- IEC 60320 C19 outlet of a power strip, 250 V, 16 A. Datum: face and centre; x across, y along the strip.
- Plug: shroud 29 x 21 inside, over a core of 28 (y) x 20; groove round it 35.5 x 27, 20 deep. Blades 6 x 2, long side in y: poles at x 4, y ±6.5; earth at x -4, y 0.
- Contacts enter from behind: 6.8 wide in x, 6.4 in y, up to 15 high. Their tails bear on a plane 21.5 behind the face.
- Behind that plane, earth metal reaches x -1 and is 1.4 thick; neutral metal starts at x 0.6 and runs on down. Keep 3 mm through air between them.
- Frame: 3.8 thick, rebate 33.5 x 42 x 2, window 29.9 x 38.4, notched at mid-length to 31.3 in x over 6 in y. The outlet goes in from the front, without tools.
- Rear cover: two loops catch at mid-length, 18.25 behind the face, 5.5 wide.
- Push 150 N, pull 60 N, knock 100 N. 80,000 a year.

The groove, slots and contact pockets all open to front or back, so PA6-GF30 V0 is moulded between two halves. Two slides form the latches and barbs on the long sides.

The core stands on a groove floor 1.5 thick. A push of 150 N round its 88 mm edge bends that floor at about 8 MPa; the knock at the core's face gives about 14.

Pockets 7.1 wide centre the contacts. Coring beside them keeps the core from being solid.

Four latches are cut free in the 1.3 outer wall, 5 wide and 12.9 long. Passing the window bends each by 0.55, a strain of 1.5 x 1.3 x 0.55 / 12.4² = 0.7%. A pull of 60 N puts 15 N on each barb, 1.2 off the latch's middle: 15 x 1.2 / 1.4 + 15 / 6.5 = 15 MPa. Two fixed barbs, 31 across, pass the frame through its notches and take the rear cover's loops.

Earth and neutral metal lie only 1.6 apart in x. A fin 0.9 thick and 4 high on the back forces a path of 2.7 + 0.9 + 0.15 = 3.7 mm. The mould's gate is on a post at the fin's end.

CAD program (FreeCAD, mm):

```python
"""Outlet."""

import math

import FreeCAD as App
import Part
from FreeCAD import Vector

DRAFT = 0.5
INSIDE_R = 0.75  # half a wall, in the hidden corners of outlet and rear cover
CATCH_GAP = 0.25
EDGE = 0.3  # broken edges of the front
FACE_T = 3.8
CORE_W, CORE_L, CORE_R = 20, 28, 4.5
POLE_X, POLE_Y = 4, 6.5
SLOT_W, SLOT_L, EARTH_SLOT_L = 2.4, 6.4, 7.4
SLOT_LENGTHS = (SLOT_L, SLOT_L, EARTH_SLOT_L)  # line, neutral, earth
GROOVE_W, GROOVE_L, GROOVE_R = 27, 35.5, 5.5
GROOVE_DEPTH, ROOT_R = 20, 0.4
FLANGE_W = 33
FLANGE_L = 41.5
FLANGE_R = 1.2
FLANGE_T, SKIN, ROOF, BACK = 2, 1.3, 2.5, 21.5  # flange, outer wall, face of the core, whole depth
BODY_W, BODY_L, BODY_R = GROOVE_W + 2 * SKIN, GROOVE_L + 2 * SKIN, GROOVE_R + SKIN
POCKET_W, POCKET_ROOM, POCKET_R = 7.1, 1, 0.25  # a pocket centres its contact's heel, and stops the leaves before they yield
FIN_T, FIN_H, FIN_L = 0.9, 4, 26  # on the back, between the earth contact and the neutral bus
GATE_AT, GATE_POST_D = (-1, 13.6), 3  # the gate's post ends the fin, over the core's thick end wall
HOLLOW_AT, HOLLOW = (-4.6, 9.2), (7.2, 6.2, 2)  # coring beside the earth pocket
LATCH_Y, LATCH_W, LATCH_ROOT, LATCH_SLIT = 7.5, 5, 17, 1.2
BARB, BARB_L, COVER_CATCH = 0.7, 2.8, 18.5
POLES = {"line": (POLE_X, POLE_Y, 180), "neutral": (POLE_X, -POLE_Y, 0), "earth": (-POLE_X, 0, 0)}  # x, y, and the contact's turn, which isn't used here


def rounded(width, length, radius, x, y, z):
    """A rectangle with round corners."""
    dx, dy = width / 2 - radius, length / 2 - radius
    corners = [
        (Vector(x + dx, y + dy, z), 0),
        (Vector(x - dx, y + dy, z), 90),
        (Vector(x - dx, y - dy, z), 180),
        (Vector(x + dx, y - dy, z), 270),
    ]
    if radius == 0:
        points = [point for point, _ in corners]
        return Part.makePolygon(points + points[:1])
    arcs = [Part.makeCircle(radius, centre, Vector(0, 0, 1), start, start + 90) for centre, start in corners]
    edges = []
    for arc, following in zip(arcs, arcs[1:] + arcs[:1]):
        line = Part.makeLine(arc.valueAt(arc.LastParameter), following.valueAt(following.FirstParameter))
        edges += [arc, line]
    return Part.Wire(edges)


def drafted(width, length, radius, z, height, x=0, y=0, draft=DRAFT):
    """A block on a rounded rectangle at z, which narrows by the draft towards z + height."""
    inset = abs(height) * math.tan(math.radians(draft))
    end_radius = radius - inset if radius else 0
    start = rounded(width, length, radius, x, y, z)
    end = rounded(width - 2 * inset, length - 2 * inset, end_radius, x, y, z + height)
    return Part.makeLoft([start, end], True, True)


def edges_at(shape, z):
    """The edges that lie at this height."""
    return [e for e in shape.Edges if all(abs(v.Z - z) < 1e-5 for v in e.Vertexes)]


def groove():
    """The room for the plug's shroud."""
    core = drafted(CORE_W, CORE_L, CORE_R, 0, -GROOVE_DEPTH, draft=-DRAFT)
    room = drafted(GROOVE_W, GROOVE_L, GROOVE_R, 0, -GROOVE_DEPTH).cut(core)
    return room.makeFillet(ROOT_R, edges_at(room, -GROOVE_DEPTH))


def pockets():
    """The rooms for the contacts, and the coring between them, open at the back"""
    rooms = []
    for (x, y, _), length in zip(POLES.values(), SLOT_LENGTHS):
        room = drafted(POCKET_W, length + POCKET_ROOM, 0, -BACK, BACK - ROOF, x, y)
        sides = [e for e in edges_at(room, -ROOF) if abs(e.Vertexes[0].X - e.Vertexes[1].X) < 1e-5]
        room = room.makeFillet(INSIDE_R, sides)
        upright = [e for e in room.Edges if e.Length > (BACK - ROOF) / 2]  # the upright corners
        rooms.append(room.makeFillet(POCKET_R, upright))

    x, y = HOLLOW_AT
    for size, at in ((HOLLOW, (x, y)), (HOLLOW, (x, -y)), ((SLOT_L, SLOT_W, 1), (POLE_X, 0))):
        coring = drafted(*size, -BACK, BACK - ROOF, *at)
        rooms.append(coring.makeFillet(INSIDE_R, edges_at(coring, -ROOF)))
    return rooms


def barbs(y, depth):
    """A barb on each long side of the outlet, its catch this deep behind the face."""
    root, tip = (BODY_W - SKIN) / 2, BODY_W / 2 + BARB
    outline = [(root, -depth), (root, -depth - BARB_L), (tip - 1, -depth - BARB_L), (tip, -depth - 0.5), (tip, -depth)]
    points = [Vector(px, y - LATCH_W / 2, pz) for px, pz in outline]
    barb = Part.Face(Part.makePolygon(points + points[:1])).extrude(Vector(0, LATCH_W, 0))
    return [barb, barb.mirror(Vector(0, 0, 0), Vector(1, 0, 0))]


flange = drafted(FLANGE_W, FLANGE_L, FLANGE_R, -FLANGE_T, FLANGE_T)
body = drafted(BODY_W, BODY_L, BODY_R, -FLANGE_T, FLANGE_T - BACK)
outlet = flange.fuse(body).cut(groove())
for room in pockets():
    outlet = outlet.cut(room)
for (x, y, _), length in zip(POLES.values(), SLOT_LENGTHS):  # slots for the blades
    outlet = outlet.cut(Part.makeBox(SLOT_W, length, ROOF, Vector(x - SLOT_W / 2, y - length / 2, -ROOF)))
outlet = outlet.removeSplitter()
outlet = outlet.makeChamfer(EDGE, edges_at(outlet, 0))

fin = drafted(FIN_T, FIN_L, 0, -BACK, -FIN_H, POCKET_W / 2 - POLE_X + FIN_T / 2, 0)
gate_foot = Vector(*GATE_AT, -BACK - FIN_H)
gate_tip_r = GATE_POST_D / 2 - FIN_H * math.tan(math.radians(DRAFT))
gate_post = Part.makeCone(gate_tip_r, GATE_POST_D / 2, FIN_H, gate_foot)
gate_post = gate_post.rotated(gate_foot, Vector(0, 0, 1), -45)  # the cone's seam goes inside the fin
outlet = outlet.fuse(fin.fuse(gate_post))

for side in (-1, 1):  # four latches are cut free in the outer wall
    wall_x = side * (GROOVE_W / 2 - 1 + SKIN) - SKIN
    for y in (-LATCH_Y, LATCH_Y):
        window_w = LATCH_W + 2 * LATCH_SLIT
        window = Part.makeBox(2 * SKIN, window_w, LATCH_ROOT - FLANGE_T, Vector(wall_x, y - window_w / 2, -LATCH_ROOT))
        latch_z = -FACE_T - CATCH_GAP - LATCH_ROOT
        latch = Part.makeBox(2 * SKIN, LATCH_W, LATCH_ROOT, Vector(wall_x, y - LATCH_W / 2, latch_z))
        outlet = outlet.cut(window.cut(latch))
    outlet = outlet.multiFuse(barbs(side * LATCH_Y, FACE_T + CATCH_GAP))
outlet = outlet.multiFuse(barbs(0, COVER_CATCH))

result = outlet.removeSplitter()
Part.show(result)
```
